- Back piece of a sealed magnet pack that holds a wall crawler's tail down. It closes the magnets' field and hangs the pack on the frame.
- Datum: centre of the case's rim; y along the pack, z away from the wall.
- It sits in the mouth of an aluminium case, flush with the rim. The pocket is 52 × 119 mm with 8.5 mm corner radii.
- Three magnet blocks, 51 × 118 mm together, with their four outer corners bevelled by 7 mm, lie against it at z −20. Each has an M6 screw, at y −35.5, 0 and 35.5.
- Two M8 screws come down from the frame at y ±18.
- Two M4 screws come through one long side of the case at y ±32, z −8.
- The case goes on last. Resin is then poured in past this piece to fill the pack and seal the rim, and the air must get out.
- Pull: up to 1.8 kN. Wet. Yearly need: 120.

The field has to pass through it, so it is mild steel: a milled block of 51.8 × 118.8 × 20 mm, nickel-plated 15 µm. It drops into the pocket with 0.1 mm a side.

A block that filled the pocket would shut the resin out. I cut all four corners off by 12 mm, which leaves about 56 mm² open at each, after the pocket's own radius. Resin goes down at one end and air comes up at the other. A 1 mm chamfer round the top edge holds a bead of resin that seals the rim.

The two M8 threads are 13 mm deep and carry 900 N each. Three M6 threads, also 13 mm deep, come from the magnet side, and they miss the M8 holes lengthwise. Every hole is blind, so none opens a path for water through the yoke. Two M4 threads in one long side hold the case until the resin has set, and after.

CAD program (CadQuery, mm):

```python
"""Tail yoke. The origin is the centre of its magnet face, 20 mm below the case's rim; z points away from the wall."""

import cadquery as cq

PITCH = {3: 0.5, 4: 0.7, 5: 0.8, 6: 1, 8: 1.25, 10: 1.5, 12: 1.75, 20: 2.5}  # ISO 261 coarse
SLIP, RAMP = 0.2, 1  # play in the case's pocket, both sides together, and chamfer round the top edge
MIDDLE_L = 24
PACK_SCREW_Y = 32
PACK_SCREW_DOWN = 8
PACK_W = 58
PACK_WALL = 3
PACK_ROOM_L = 119
PACK_POLE_L = 47
PACK_MAGNET_SCREW = 6
PACK_YOKE_T = 20
PACK_POST_Y = 18
POUR_BEVEL = 12
PACK_POLE_Y = (MIDDLE_L + PACK_POLE_L) / 2


def drilled(body, face, origin, points, d, depth):
    return body.faces(face).workplane(origin=origin).pushPoints(points).hole(d, depth)


def tapped(body, face, origin, points, d, depth):
    """A blind thread, with its core hole three pitches deeper."""
    pitch = PITCH[d]
    body = drilled(body, face, origin, points, d, depth)
    return drilled(body, face, origin, points, core(d, pitch), depth + 3 * pitch)


def core(d, pitch):
    return round(d - pitch + 0.01, 1)


def tail_yoke_blank(play):
    return (
        cq.Workplane("XY")
        .box(PACK_W - 2 * PACK_WALL - play, PACK_ROOM_L - play, PACK_YOKE_T, centered=(True, True, False))
        .edges("|Z")
        .chamfer(POUR_BEVEL)
        .faces(">Z")
        .chamfer(RAMP)
    )


yoke = tail_yoke_blank(SLIP)
yoke = tapped(yoke, ">Z", (0, 0, 0), [(0, s * PACK_POST_Y) for s in (-1, 1)], 8, 13)
yoke = tapped(yoke, ">X", (0, 0, PACK_YOKE_T - PACK_SCREW_DOWN), [(s * PACK_SCREW_Y, 0) for s in (-1, 1)], 4, 10.5)
yoke = tapped(yoke, "<Z", (0, 0, 0), [(0, k * PACK_POLE_Y) for k in (-1, 0, 1)], PACK_MAGNET_SCREW, 13)

result = yoke
```
